A camera head has two sealed pods, with a zoom camera in one and an LED lamp in the other. This part closes the rear of either pod and carries what is inside, so camera or lamp can be drawn out with it.

- Pod body: aluminium tube, bore 86 mm, outside 105 mm. Its end has six M3 threads, 9 mm deep, on a 96 mm circle.
- Inside, the camera's mount or the lamp's 38 mm heat-sink post begins 7 mm within the tube's end. Each has two M4 threads, 12 mm either side of the axis, on a line that passes midway between the tube's M3 threads; this keeps the camera level.
- The lamp takes about 7.5 W, and most of its heat should leave through this part.
- An O-ring of 82 × 2 mm is to be used, as at the pod's front.
- Behind the tube's end, 30 mm are free when the pod points straight up.
- Quantity: 120 a year. Cleaning spray must stay out.

The inner parts need a flat seat 7 mm inside the tube, and the lamp needs a heat path. A solid disc gives both. It has a flange 8 mm thick and 105 mm across, and a 7 mm spigot of 85.9 mm, making 15 mm of 6061 behind the heat sink. At 7.5 W the drop across that thickness under the post is less than 1 degree. Hollowing it would save some grams and spoil that path.

The O-ring sits in a groove in the spigot, 2.7 mm wide and 82.8 mm at its floor. In the 86 mm bore that leaves 1.6 mm for a 2 mm ring, a squeeze of 20%.

Six 3.4 mm holes take the flange screws, which lie outside the seal. The two 4.5 mm holes for the M4 screws go through into the pod, so they need sealing under their heads; the flat rear face is left plain for that.

It is all one turned profile, then drilled and powder-coated, with the spigot masked.

The part in FreeCAD (millimetres):

```python
"""Pod cap. z runs outward along the pod's axis from the middle of its 140 mm tube, so the tube's end is at z = 70."""

import math
import FreeCAD as App
import Part
from FreeCAD import Vector

POD_D = 105
POD_BORE = 86
POD_HALF = 70
POD_SCREW_R = 48
BEZEL_T = 8
CAP_SCREW_X = 12


def sin(a):
    return math.sin(math.radians(a))


def cos(a):
    return math.cos(math.radians(a))


def polar(r, count, start=0):
    return [(r * cos(start + 360 * k / count), r * sin(start + 360 * k / count)) for k in range(count)]


def tube(d, z0, z1, x=0, y=0):
    return Part.makeCylinder(d / 2, z1 - z0, Vector(x, y, z0))


def turned(profile):
    """A solid about z from (radius, z) corners; a third number chamfers that corner."""
    points = [Vector(r, 0, z) for r, z in chamfered(profile)]
    face = Part.Face(Part.makePolygon(points + points[:1]))
    return face.revolve(Vector(0, 0, 0), Vector(0, 0, 1), 360)


def chamfered(profile):
    points = []
    for k, (r, z, *size) in enumerate(profile):
        for other in (profile[k - 1], profile[(k + 1) % len(profile)]) if size else ():
            part = size[0] / math.dist(other[:2], (r, z))
            points.append((r + (other[0] - r) * part, z + (other[1] - z) * part))
        points += [] if size else [(r, z)]
    return points


def ring(bore, outside, height, z=0):
    return tube(outside, z, z + height).cut(tube(bore, z, z + height))


def drilled(points, d, z0, z1):
    """Holes along z, to be taken out of the piece that is being built."""
    return [tube(d, z0, z1, x, y) for x, y in points]


POD_SCREWS = polar(POD_SCREW_R, 6, 30)
SPIGOT_Z, POD_GROOVE, BEZEL_FACE = POD_HALF - 7, (POD_BORE - 3.2, POD_HALF - 5, 2.7), POD_HALF + BEZEL_T  # for an O-ring 82 x 2


def end_profile(glass, t=BEZEL_T):
    """The section of a pod's end; glass is the diameter of a window, and 0, as here, leaves the face closed."""
    inside = [(glass / 2 + 0.1, POD_HALF + t), (glass / 2 + 0.1, POD_HALF + t - 3), (glass / 2 - 2, POD_HALF + t - 3)] if glass else [(0, POD_HALF + t)]
    return [(inside[-1][0], SPIGOT_Z), (POD_BORE / 2 - 0.05, SPIGOT_Z, 0.5), (POD_BORE / 2 - 0.05, POD_HALF), (POD_D / 2, POD_HALF), (POD_D / 2, POD_HALF + t, 1.2), *inside]


CAP_HOLES = [(4.5, s * CAP_SCREW_X, 0) for s in (1, -1)]
glass = 0
holes = CAP_HOLES

d, z, width = POD_GROOVE
end = turned(end_profile(glass))
end = end.cut([ring(d, POD_BORE, width, z), *drilled(POD_SCREWS, 3.4, POD_HALF, BEZEL_FACE), *[tube(d, SPIGOT_Z, BEZEL_FACE, x, y) for d, x, y in holes]])

result = end
Part.show(result)
```
